- Needed: 200 a year of the panel that closes the right half of the gap between a centrifuge's base plate and the floor plate under it.
- Origin: middle of the centrifuge's front edge, on the bench; x right, y rearward, z up, in mm.
- Floor plate's top is at z 5, the base plate's underside at z 42. Along the slanted sides, at y 25 to 72 and 385 to 432, the floor plate's ears rise to z 9, 0.4 outside the panel's outline.
- The outside follows the base plate's edge: (108, 0), (164, 80), (164, 377), (108, 457), each corner rounded 25.
- In front it meets a cover whose side is at x 89; behind, a left-hand panel at x 0.
- The floor plate has M3 threads at z 9: on the side at y 117, 217 and 317, at the rear at x 8. Their lugs stand 1.5 inside the outline.
- Rear sockets need openings of 32 x 16 at x 44, z 19.5, and 12 x 14 at x 71 and 88, z 19.
- It carries no load. Hands wipe it with 70% ethanol.

A long, low wall round four corners, with no load, suits thin sheet: 1.5 mm 5052-H32 aluminium, laser-cut, bent and powder-coated. At a 25 mm radius the outside stretches only 0.75 / 24.25 = 3%. All four bends share that radius, at 55, 35, 35 and 55 degrees, so one tool makes them.

The wall is 36.7 mm high. That leaves 0.3 mm under the base plate, so the centrifuge never rests on it. It also stops 0.3 mm short of the front cover and 0.5 mm short of the middle at the rear.

The errors of four bends add up along the wall, so the M3 screws get 4.2 mm holes, with 0.6 mm of play each way. Their 5.7 mm heads still cover the holes, though at full play 0.15 mm of a hole's broken edge shows.

The last socket opening ends at x 94 and the bend starts at x 95. That leaves 1 mm of flat sheet, where bending wants about 4 mm to keep an opening in shape, so this one is cut after the bend. In front only 5.7 mm of flat lies beyond the bend, too little to rest on the die, so the blank is 15 mm longer there and is trimmed once bent. Outside edges are broken by 0.3 mm because hands wipe along them.

The part in build123d (millimetres):

```python
"""Right skirt."""

from collections import namedtuple
from math import cos, radians, sin
from build123d import *

UP, DOWN, RIGHT, LEFT, BACK, FRONT = (0, 0, 1), (0, 0, -1), (1, 0, 0), (-1, 0, 0), (0, 1, 0), (0, -1, 0)
CUT, SIDES = Mode.SUBTRACT, (1, -1)
HALF, DEPTH, FACE, CORNER, CORNER_R = 164, 457, 108, 80, 25
PLINTH = 42
PLATE = 8
ROOF = 236
SKIN = 1.5
SEAM_GAP = 1
FLOOR = PLINTH + PLATE
EDGE_BREAK = 0.3  # on cut edges that a hand meets
BODY = [(FACE, 0, CORNER_R), (HALF, CORNER, CORNER_R), (HALF, DEPTH - CORNER, CORNER_R), (FACE, DEPTH, CORNER_R)]
WINDOW_X = 83
PILLAR = 12
PILLAR_AT = [(151, 90), (151, 376)]
COVER_SCREW_Z = 144
DECK_PILLAR_AT = [(HALF - 2 * SKIN - PILLAR / 2, 217)]
POST_AT = [(140, 76), (140, 350)]
PANEL_T = 3
PANEL_Y = DEPTH - SKIN - PANEL_T
BOND_AT = (0, PANEL_Y, 172)
AXIS_Y = 168
GUARD_R = 153
GUARD_T = 4
DECK = 174
DECK_TOP = DECK + PLATE
NEST_Z = 88.2
SWING_R = 70
DROP = 30
HANGER_X = 74
PIVOT_Z = NEST_Z + DROP
PIN_WASHER = 2
ARM_X = 86
ARM_T = 18
ROTOR_H = 30
ROTOR_TOP = PIVOT_Z + ROTOR_H / 2
MOTOR_Z = 166
CUP_T = 6
BUFFER = 15
BUFFER_R = 62
CUP_TOP = DECK_TOP + BUFFER + CUP_T
INDEX_AT = (HANGER_X + 3, AXIS_Y - SWING_R)
INDEX_L = 57
DOOR_LIFT = 73
BOLT_X = -89
BOLT_Z = 163
OPENING = WINDOW_X + 1
GUIDE_Z = (FLOOR, 232)
GUIDE_FLANGE = 2.5
FRAME_Y, FRAME_X = (16, 22), 106.5
JAMB_ANGLE = 50
JAMB_AT = [(116, 29), (122, 48)]
RAM_X = 95
RAM_Z = (97, 131)
RAM_FOOT = 20
LINK_X = 88
LINK_L = 12
LINK_Z = sum(RAM_Z) / 2
JAMB_MID = (FLOOR + DECK) / 2
LIP = 5
SIDE_SCREW_Z = 9
NOSE = -257
NOSE_X = 89
PAD_Z = 7
STAGE_Y = -100
STAGE_X = (42, 52)
BRACKET_Y = (-73, -50)
STAGE_MID = sum(STAGE_X) / 2
BRACKET_MID = sum(BRACKET_Y) / 2
STAGE_PITCH = 7.5
Rail = namedtuple("Rail", "w h pitch screw sink top gap block_w block_l along across deep")
MINI_12, MINI_9, MINI_7 = Rail(12, 8, 25, 3, 4.5, 13, 3, 27, 34.7, 15, 20, 3.5), Rail(9, 6.5, 20, 3, 3.5, 10, 2, 20, 28.9, 10, 15, 3), Rail(7, 4.8, 15, 2, 2.3, 8, 1.5, 17, 22.5, 8, 12, 2.5)
TRANSFER = INDEX_AT[1] - STAGE_Y  # from the stage to the bucket
REACH = TRANSFER + 2
LIFT = (-22, 18)
Y_RAIL_X, Y_RAIL_Y, Y_RAIL_L, Y_BLOCK = -18, -80, 240, -180
Y_SCREW_X, Y_SCREW_Z, Y_NUT = -52, 23.5, (-176, -168)
Y_MOUNT = (Y_NUT[1] + REACH, Y_NUT[1] + REACH + 8)
Y_BEARING = (Y_NUT[0] - 10, Y_NUT[0] - 2)
FOOT, WEB, SHELF, Z_SCREW = (LIP + MINI_12.top, 22), (-209, -203), (34, 38), (9, -227.5)
COLUMN_X = (-27, -23)
Z_RAIL_Y = -233
Z_RAIL_L = 69
Z_STOP = 83
Z_BLOCK = Z_STOP - LIFT[1] - MINI_9.block_l / 2
LEG_X = COLUMN_X[1] + MINI_9.top
GRIP_Y, GRIP_Z, GRIP_RAIL_X, GRIP_RAIL_Y, GRIP_RAIL_L, MOUNT_X = -175, 99, 40, -195, 38, (14, 19)
Y_HOME, Z_HOME, GRIP_HOME = (-24, -250, 10), (Z_SCREW[0], -235), (57, -208)  # they sense the column's foot, the Z screw's tip and the right block's end
GRIP_BLOCK = GRIP_RAIL_X + (GRIP_RAIL_L - MINI_7.block_l) / 2
HEAD_TOP = 112
WING_Z = 87
HEAD_FLOOR = 91
Board = namedtuple("Board", "at l w holes")
CONTROLLER = Board((-62, 292, DECK_TOP + 6), 110, 76, [(x, y) for x in (-50, 50) for y in (-33, 33)])
LOADER_BOARD = Board((56, 394, LIP + 6), 80, 120, [(x, y) for x in (-35, 35) for y in (-55, 36)])
JUNCTION = Board((32, -169, FOOT[1] + 3), 64, 34, [(-27, 12), (27, 12)])
BOARD_T, LOADER_SERIAL_X, LOADER_LOOP_X, LOADER_POWER_X = 1.6, 44, 71, 88
SUPPLY_AT, AMP_AT, VALVES_AT, EARTH_AT = (76, 374, FLOOR), (-72, 374, FLOOR), (62, 300, DECK_TOP), (0, 345, FLOOR)
SUPPLY_HOLES = [(-29, 0, 0), (26, 0, 0)]


def both(points):
    return [(s * p[0], *p[1:]) for s in SIDES for p in points]


def whole(half):
    """An outline from its right half."""
    return half + [(-p[0], *p[1:]) for p in half[::-1]]


def at_z(points, z):
    return [(x, y, z) for x, y in points]


def grid(centre, u, v):
    return [tuple(Vector(centre) + Vector(u) * a / 2 + Vector(v) * b / 2) for a in SIDES for b in SIDES]


def ring(r, z):
    return [(r * cos(radians(a)), AXIS_Y + r * sin(radians(a)), z) for a in range(45, 360, 90)]


def at_jamb(r, along=0):
    """A point on the radius where the guard meets the right door post, or so far along the tangent."""
    a = radians(JAMB_ANGLE)
    return r * sin(a) + along * cos(a), AXIS_Y - r * cos(a) + along * sin(a)


def rail_holes(rail, length):
    n = int((length - 8) // rail.pitch)
    return [(k - n / 2) * rail.pitch for k in range(n + 1)]


def board_holes(board, z):
    return [(board.at[0] + x, board.at[1] + y, board.at[2] + z) for x, y in board.holes]


Fix = namedtuple("Fix", "kind d length way seats")
CAP, FLAT, BUTTON = "ISO4762", "ISO10642", "ISO7380"
SENSOR_PITCH = 7.5
GUARD_SEATS = both([(*at_jamb(GUARD_R - GUARD_T - 0.1), JAMB_MID + s * 42) for s in SIDES])
INWARD = both([(-sin(radians(JAMB_ANGLE)), cos(radians(JAMB_ANGLE)), 0)])
FIX = {
    "post": Fix(FLAT, 6, 16, DOWN, at_z(both(POST_AT), 0)),
    "skirt right": Fix(BUTTON, 3, 8, RIGHT, [(HALF, y, SIDE_SCREW_Z) for y in (117, 217, 317)]),
    "skirt left": Fix(BUTTON, 3, 8, LEFT, [(-HALF, y, SIDE_SCREW_Z) for y in (117, 217, 317)]),
    "skirt rear": Fix(BUTTON, 3, 8, BACK, both([(8, DEPTH, SIDE_SCREW_Z)])),
    "nose": Fix(FLAT, 3, 8, FRONT, both([(53, NOSE, SIDE_SCREW_Z)])),
    "nose right": Fix(FLAT, 3, 8, RIGHT, [(NOSE_X, -8, SIDE_SCREW_Z)]),
    "nose left": Fix(FLAT, 3, 8, LEFT, [(-NOSE_X, -8, SIDE_SCREW_Z)]),
    "bracket": Fix(CAP, 3, 10, UP, both([(97, BRACKET_MID, PAD_Z + 4)])),
    "stage": Fix(FLAT, 3, 12, UP, both([(STAGE_MID, BRACKET_MID - k * STAGE_PITCH, NEST_Z) for k in (0, 1)])),
    "y rail": Fix(CAP, 3, 8, UP, [(Y_RAIL_X, Y_RAIL_Y + k, LIP + MINI_12.h - MINI_12.sink) for k in rail_holes(MINI_12, Y_RAIL_L)]),
    "y block": Fix(CAP, 3, 6, UP, grid((Y_RAIL_X, Y_BLOCK, FOOT[0] + 3), (MINI_12.across, 0, 0), (0, MINI_12.along, 0))),
    "y mount": Fix(FLAT, 3, 10, DOWN, [(Y_SCREW_X + s * 7, sum(Y_MOUNT) / 2, 0) for s in SIDES]),
    "y bearing": Fix(FLAT, 3, 12, DOWN, [(Y_SCREW_X + s * 4.5, sum(Y_BEARING) / 2, 0) for s in SIDES]),
    "y motor": Fix(FLAT, 3, 12, FRONT, grid((Y_SCREW_X, Y_MOUNT[0], Y_SCREW_Z), (26, 0, 0), (0, 0, 26))),
    "y home": Fix(CAP, 2, 10, FRONT, [(Y_HOME[0] + s * SENSOR_PITCH / 2, *Y_HOME[1:]) for s in SIDES]),
    "z motor": Fix(FLAT, 3, 8, UP, grid((*Z_SCREW, SHELF[1]), (26, 0, 0), (0, 26, 0))),
    "column": Fix(FLAT, 3, 10, LEFT, [(COLUMN_X[0], sum(WEB) / 2, z) for z in (22, 34)]),
    "z rail": Fix(CAP, 3, 6, RIGHT, [(COLUMN_X[1] + MINI_9.h - MINI_9.sink, Z_RAIL_Y, Z_STOP - Z_RAIL_L / 2 + k) for k in rail_holes(MINI_9, Z_RAIL_L)]),
    "z block": Fix(FLAT, 3, 6, RIGHT, grid((LEG_X + 3.5, Z_RAIL_Y, Z_BLOCK), (0, MINI_9.across, 0), (0, 0, MINI_9.along))),
    "head": Fix(FLAT, 3, 10, UP, [(LEG_X + 5, y, HEAD_FLOOR) for y in (-239, -211)]),
    "grip rail": Fix(CAP, 2, 6, UP, both([(GRIP_RAIL_X + k, GRIP_RAIL_Y, HEAD_FLOOR + MINI_7.h - MINI_7.sink) for k in rail_holes(MINI_7, GRIP_RAIL_L)[::2]])),
    "finger": Fix(CAP, 2, 6, UP, both(grid((GRIP_BLOCK, GRIP_RAIL_Y, GRIP_Z + 4), (MINI_7.along, 0, 0), (0, MINI_7.across, 0)))),
    "grip motor right": Fix(CAP, 2, 8, RIGHT, [(MOUNT_X[1], GRIP_Y + s * 8, GRIP_Z + 8) for s in SIDES]),
    "grip motor left": Fix(CAP, 2, 8, LEFT, [(-MOUNT_X[1], GRIP_Y + s * 8, GRIP_Z + 8) for s in SIDES]),
    "grip mount": Fix(CAP, 2, 8, DOWN, both([(MOUNT_X[0] + 2.8, GRIP_Y + s * 8.5, WING_Z) for s in SIDES])),
    "z home": Fix(CAP, 2, 8, UP, [(Z_HOME[0] + s * SENSOR_PITCH / 2, Z_HOME[1], HEAD_FLOOR + 5) for s in SIDES]),
    "grip home": Fix(CAP, 2, 8, UP, [(GRIP_HOME[0] + s * SENSOR_PITCH / 2, GRIP_HOME[1], HEAD_FLOOR + 5) for s in SIDES]),
    "plate sensor": Fix(CAP, 2, 8, DOWN, [(s * SENSOR_PITCH / 2, -156, WING_Z - 3) for s in SIDES]),
    "head cover": Fix(FLAT, 3, 8, UP, both([(12, -195, HEAD_TOP)])),
    "junction": Fix(CAP, 3, 8, UP, board_holes(JUNCTION, BOARD_T)),
    "loader board": Fix(CAP, 3, 12, UP, board_holes(LOADER_BOARD, BOARD_T)),
    "mount": Fix(FLAT, 6, 30, UP, at_z(both(POST_AT), FLOOR)),
    "pillar": Fix(FLAT, 6, 20, DOWN, at_z(both(PILLAR_AT + DECK_PILLAR_AT + JAMB_AT), PLINTH)),
    "deck": Fix(CAP, 6, 20, UP, at_z(both(DECK_PILLAR_AT + JAMB_AT), DECK_TOP)),
    "guard right": Fix(BUTTON, 6, 16, INWARD[0], GUARD_SEATS[:2]),
    "guard left": Fix(BUTTON, 6, 16, INWARD[1], GUARD_SEATS[2:]),
    "top": Fix(BUTTON, 6, 20, UP, at_z(both(PILLAR_AT), ROOF + PLATE)),
    "motor": Fix(CAP, 5, 12, DOWN, ring(32.5, MOTOR_Z - CUP_T)),  # IEC face flange FT65
    "cup": Fix(CAP, 4, 10, UP, ring(BUFFER_R, CUP_TOP)),
    "imbalance": Fix(CAP, 2, 10, UP, [(s * SENSOR_PITCH / 2, AXIS_Y + 58, CUP_TOP + 5) for s in SIDES]),
    "rotor": Fix(CAP, 5, 40, DOWN, [(0, AXIS_Y, ROTOR_TOP - ROTOR_H - PIN_WASHER)]),
    "pivot right": Fix(BUTTON, 5, 12, RIGHT, [(ARM_X + ARM_T + PIN_WASHER, AXIS_Y + s * SWING_R, PIVOT_Z) for s in SIDES]),
    "pivot left": Fix(BUTTON, 5, 12, LEFT, [(-ARM_X - ARM_T - PIN_WASHER, AXIS_Y + s * SWING_R, PIVOT_Z) for s in SIDES]),
    "index": Fix(CAP, 3, 60, UP, grid((*INDEX_AT, DECK_TOP + INDEX_L - 4), (20, 0, 0), (0, 20, 0))[::3]),
    "frame": Fix(FLAT, 4, 16, FRONT, both([(x, FRAME_Y[0], DECK + PLATE / 2) for x in (22, 66)])),
    "frame foot": Fix(FLAT, 3, 16, DOWN, both([((OPENING + FRAME_X) / 2, sum(FRAME_Y) / 2, PLINTH)])),
    "guide": Fix(FLAT, 3, 8, FRONT, both([(102.6, FRAME_Y[0] - GUIDE_FLANGE, sum(GUIDE_Z) / 2 + k * 52) for k in (-1.5, -0.5, 0.5, 1.5)])),
    "ram": Fix(CAP, 3, 25, BACK, [(RAM_X + s * 5, FRAME_Y[1] + RAM_FOOT, z) for s in SIDES for z in (RAM_Z[0] - 6, RAM_Z[1] + DOOR_LIFT + 6)]),
    "link": Fix(CAP, 3, 16, FRONT, [(LINK_X, FRAME_Y[1] + 1 - LINK_L, LINK_Z)]),
    "bolt": Fix(CAP, 3, 30, BACK, [(BOLT_X + s * 6, FRAME_Y[1] + 25, BOLT_Z + 8) for s in SIDES]),
    "panel": Fix(CAP, 4, 10, UP, both([(55, PANEL_Y - 14, FLOOR + PANEL_T)])),
    "panel earth": Fix(BUTTON, 4, 10, BACK, [(BOND_AT[0], PANEL_Y + PANEL_T, BOND_AT[2])]),
    "supply": Fix(FLAT, 3, 12, DOWN, [(SUPPLY_AT[0] + x, SUPPLY_AT[1], PLINTH) for x, *_ in SUPPLY_HOLES]),
    "amplifier": Fix(CAP, 4, 10, UP, grid((*AMP_AT[:2], FLOOR + 3), (100, 0, 0), (0, 76, 0))),
    "valves": Fix(CAP, 3, 25, UP, [(VALVES_AT[0] + s * 30, VALVES_AT[1], DECK_TOP + 18) for s in SIDES]),
    "controller": Fix(CAP, 3, 12, UP, board_holes(CONTROLLER, BOARD_T)),
    "earth": Fix(CAP, 4, 8, UP, [(*EARTH_AT[:2], FLOOR + 0.8)]),
    "cover right": Fix(BUTTON, 4, 10, RIGHT, [(HALF + 0.8, DECK_PILLAR_AT[0][1], COVER_SCREW_Z)]),
    "cover left": Fix(BUTTON, 4, 10, LEFT, [(-HALF - 0.8, DECK_PILLAR_AT[0][1], COVER_SCREW_Z)]),
    "cover rear": Fix(BUTTON, 4, 10, BACK, both([(62, DEPTH + 0.8, COVER_SCREW_Z)])),
}
CLEARANCE = {2: 2.4, 3: 3.4, 4: 4.5, 5: 5.5, 6: 6.6}


def outline(points):
    """A face through (u, v) or (u, v, corner radius)."""
    face = Face(Wire.make_polygon([p[:2] for p in points]))
    for p in points:
        if len(p) > 2:
            face = face.fillet_2d(p[2], [min(face.vertices(), key=lambda v: (Vector(v) - Vector(p[:2])).length)])
    return face


def prism(points, span, along="z", mode=Mode.ADD):
    """An outline in (x, y), (y, z) or (x, z), extruded over a span of the third axis."""
    plane, way = {"z": (Plane.XY, UP), "x": (Plane.YZ, RIGHT), "y": (Plane.XZ, BACK)}[along]
    face = outline(points) if isinstance(points, list) else points
    extrude(Pos(Vector(way) * min(span)) * (plane * face), abs(span[1] - span[0]), dir=way, mode=mode)


def box(u, v, span, r=0, along="z", mode=Mode.ADD):
    prism([(a, b, r) if r else (a, b) for a, b in ((u[0], v[0]), (u[1], v[0]), (u[1], v[1]), (u[0], v[1]))], span, along, mode)


def about(middle, size):
    return middle - size / 2, middle + size / 2


def rods(points, way, d, length, mode=Mode.ADD):
    with Locations(*[Plane(p, z_dir=way) for p in points]):
        Cylinder(d / 2, length, align=(Align.CENTER, Align.CENTER, Align.MIN), mode=mode)


def holes(points, way, d, depth):
    rods(points, way, d, depth, CUT)


def countersinks(seats, way, d):
    with Locations(*[Plane(p, z_dir=way) for p in seats]):
        Cone(1.12 * d, d / 2, 0.62 * d, align=(Align.CENTER, Align.CENTER, Align.MIN), mode=CUT)


def cleared(*names, extra=0):
    """Clearance holes, countersunk for flat heads."""
    for f in map(FIX.get, names):
        holes(f.seats, -Vector(f.way), CLEARANCE[f.d] + extra, f.length)
        if f.kind == FLAT:
            countersinks(f.seats, -Vector(f.way), f.d)


def inset(face, by):
    return Face(face.outer_wire().offset_2d(-by))


def skin(span):
    """The eight-sided sheet wall."""
    prism(whole(BODY), span)
    prism(inset(outline(whole(BODY)), SKIN), span, mode=CUT)


def break_edges(wall):
    """All cut edges on the outside of a sheet wall."""
    rim = outline(whole(BODY)).outer_wire()
    outside = [e for f in wall.faces() if rim.distance_to((f.center().X, f.center().Y, 0)) < 0.01 for e in f.edges()]
    chamfer([e for e in outside if outside.count(e) == 1], EDGE_BREAK)


def handed(part, side):
    return part if side > 0 else mirror(part, Plane.YZ)


SKIRT_START = NOSE_X + 0.3
LOADER_PORTS = [(LOADER_SERIAL_X, LOADER_BOARD.at[2] + 8.5, 32, 16), *[(x, LOADER_BOARD.at[2] + 8, 12, 14) for x in (LOADER_LOOP_X, LOADER_POWER_X)]]  # serial line, safety loop and an outside 24 V supply: x, z, width, height
side = 1

with BuildPart() as p:
    skin((LIP, PLINTH - 0.3))
    box((-HALF, SEAM_GAP / 2), (0, DEPTH), (0, PLINTH), mode=CUT)
    box((0, SKIRT_START), (0, SKIN), (0, PLINTH), mode=CUT)
    cleared("skirt right", "skirt rear", extra=0.8)  # oversize, for the scatter of the bends
    for x, z, w, h in LOADER_PORTS * (side > 0):
        box(about(x, w), about(z, h), (DEPTH - SKIN, DEPTH), 1.5, "y", CUT)
    break_edges(p)

result = handed(p.part, side)
```
